The retracting leg of a camera drone hangs on one piece that joins leg tube, pivot and actuating link. Distances in mm from the pivot axis.
- Pivot pin: 5 across, between two housing cheeks 30 apart.
- Leg tube: 20 outside, its upper end 24 below the pivot, with a 3.1 cross hole 20 from that end, parallel to the pivot. It must come out for replacement.
- Link: 3 thick, in the middle plane, on a 4 mm pin at radius 22.5. Seen along the pivot, that pin lies 123.5° round from the leg's axis.
- The leg swings 66°.
- Landing: 9 N m about the pivot, which the link holds with 480 N of push.
- Outdoor use, 6,000 a year.

Three directions meet here: a socket down the leg, a fork for the link and a pivot across both. At 6,000 a year I mould that in glass-filled nylon, with slides for fork and socket. Moulding alone is too loose for the fits, so the socket is milled afterwards and the cross holes are reamed in a jig.

The fork has two ears, each 3.8 mm thick at the link pin, with 4.0 mm between them there for the 3 mm link; the slide's draft narrows the slot to 3.6 mm at the pivot axis. On the 4 mm pin the link's push gives 480 / (2 x 4 x 3.8) = 16 MPa. An ear standing alone would bend at its root, so each is braced down to the socket.

The socket is 26 mm outside and holds 36 mm of tube in a 20.12 mm bore. One cross bolt draws it tight and is all that has to come out to change a leg. The pivot boss is 29.4 mm long and nearly fills the housing, which keeps the leg from rocking fore and aft.

The part in CadQuery (millimetres):

```python
"""Leg holder."""

import math
import cadquery as cq

DRAFT = 1
PEG_AT = 20
LEG_D = 20
LEG_LEAN = 26.5
HOUSING_GAP = 30
LEVER_R = 22.5
LEVER_ANGLE = 60
LINK_T = 3
CRANK_T = 4
PIN_D = 4
PIVOT_D = 5
SOCKET_D, SOCKET_FROM, SOCKET_TO, HOLDER_HUB = 26, 24, 60, 7
SOCKET_BORE, SOCKET_MOUTH, LEG_BOLT_HOLE = LEG_D + 0.12, LEG_D + 1.4, 3.1  # the bolt draws the socket onto the tube
FORK_IN, FORK_OUT = LINK_T / 2 + 0.3, LINK_T / 2 + 0.3 + CRANK_T


def polar(radius, angle, start=(0, 0)):
    return start[0] + radius * math.cos(math.radians(angle)), start[1] + radius * math.sin(math.radians(angle))


def heading(a, b):
    return math.degrees(math.atan2(b[1] - a[1], b[0] - a[0]))


def lever_outline(length, big, small):
    """Two circles on the x axis with their tangents."""
    lean = math.degrees(math.acos((big - small) / length))
    a, b, c, d = polar(big, -lean), polar(small, -lean, (length, 0)), polar(small, lean, (length, 0)), polar(big, lean)
    return (
        cq.Workplane("XY")
        .moveTo(*a)
        .lineTo(*b)
        .threePointArc((length + small, 0), c)
        .lineTo(*d)
        .threePointArc((-big, 0), a)
        .close()
        .val()
    )


def boss(at, d, height):
    """A drafted round, d across at the middle plane, that narrows toward both ends."""
    return cq.Workplane("XY").center(*at).circle(d / 2).extrude(height, taper=DRAFT).mirror("XY", union=True)


HOLDER_LEVER, HOLDER_BOLT, HOLDER_SEAT = LEVER_ANGLE - LEG_LEAN, -SOCKET_FROM - PEG_AT, SOCKET_D / 2 + 2


def holder_neck():
    r, neck = SOCKET_D / 2, 3 - SOCKET_FROM
    outline = (
        cq.Sketch()
        .polygon([(-r + 0.4, neck - 2), (r - 0.4, neck - 2), (HOLDER_HUB - 0.6, 0), (0.6 - HOLDER_HUB, 0), (-r + 0.4, neck - 2)])
        .vertices("<Y")
        .fillet(1)
    )
    return cq.Workplane("XY").placeSketch(outline).extrude(10.5, taper=DRAFT).mirror("XY", union=True)


def neck_pocket():
    """The hollow on one side of the neck's web."""
    neck = 3 - SOCKET_FROM
    outline = (
        cq.Sketch()
        .polygon([(-9.2, neck + 0.8), (9.2, neck + 0.8), (4.2, -4), (-4.2, -4), (-9.2, neck + 0.8)])
        .vertices("<Y")
        .fillet(1)
    )
    return cq.Workplane("XY", origin=(0, 0, 1.6)).placeSketch(outline).extrude(15, taper=-DRAFT)


def holder_ear():
    """The lever, braced against the socket: a landing pushes on the brace instead of bending the ear."""
    tip, foot = polar(LEVER_R, HOLDER_LEVER), (SOCKET_D / 2 - 4, 3.5 - SOCKET_FROM)
    lever = lever_outline(LEVER_R, 6.6, 4.8).moved(cq.Location((0, 0, 0), (0, 0, 1), HOLDER_LEVER))
    brace = lever_outline(math.dist(tip, foot), 4.8, 2).moved(cq.Location((*tip, 0), (0, 0, 1), heading(tip, foot)))
    ear = cq.Sketch().face(lever).face(brace).polygon([(0, 0), foot, tip, (0, 0)]).clean()
    return cq.Workplane("XY").placeSketch(ear).extrude(FORK_OUT, taper=DRAFT).mirror("XY", union=True)


def fork_slot(reach=LEVER_R + 10):
    """Between the lever's two ears; it opens along x."""
    y0, y1 = 4 - SOCKET_FROM, LEVER_R - 3
    flare = 2 * reach * math.tan(math.radians(0.6))
    return (
        cq.Workplane("YZ", origin=(0, (y0 + y1) / 2, 0))
        .rect(y1 - y0, 2 * FORK_IN)
        .workplane(offset=reach)
        .rect(y1 - y0 + flare, 2 * FORK_IN + flare)
        .loft(ruled=True)
    )


def holder_blank():
    """The leg holder without its bores: y up the leg, z along the pivot."""
    r, neck = SOCKET_D / 2, 3 - SOCKET_FROM
    socket = (
        cq.Workplane("XY")
        .polyline([(0, -SOCKET_TO), (r - 0.6, -SOCKET_TO), (r, 0.6 - SOCKET_TO), (r, neck - 1.5), (r - 2, neck), (0, neck + 0.3)])
        .close()
        .revolve(360, (0, 0, 0), (0, 1, 0))
    )
    pocket = neck_pocket()
    return (
        holder_ear()
        .union(socket)
        .cut(fork_slot())
        .union(holder_neck())
        .cut(pocket)
        .cut(pocket.mirror("XY"))
        .union(boss((0, 0), 2 * HOLDER_HUB, HOUSING_GAP / 2 - 0.3))
        .union(boss((0, HOLDER_BOLT), 8.5, HOLDER_SEAT))
    )


holder = (
    holder_blank()
    .copyWorkplane(cq.Workplane("XZ", origin=(0, -SOCKET_TO, 0)))
    .cskHole(SOCKET_BORE, SOCKET_MOUTH, 90, depth=SOCKET_TO - SOCKET_FROM)
)
for at, d in (((0, 0), PIVOT_D), (polar(LEVER_R, HOLDER_LEVER), PIN_D), ((0, HOLDER_BOLT), LEG_BOLT_HOLE)):
    holder = holder.cut(cq.Workplane("XY").center(*at).circle(d / 2).extrude(20, both=True))

result = holder
```
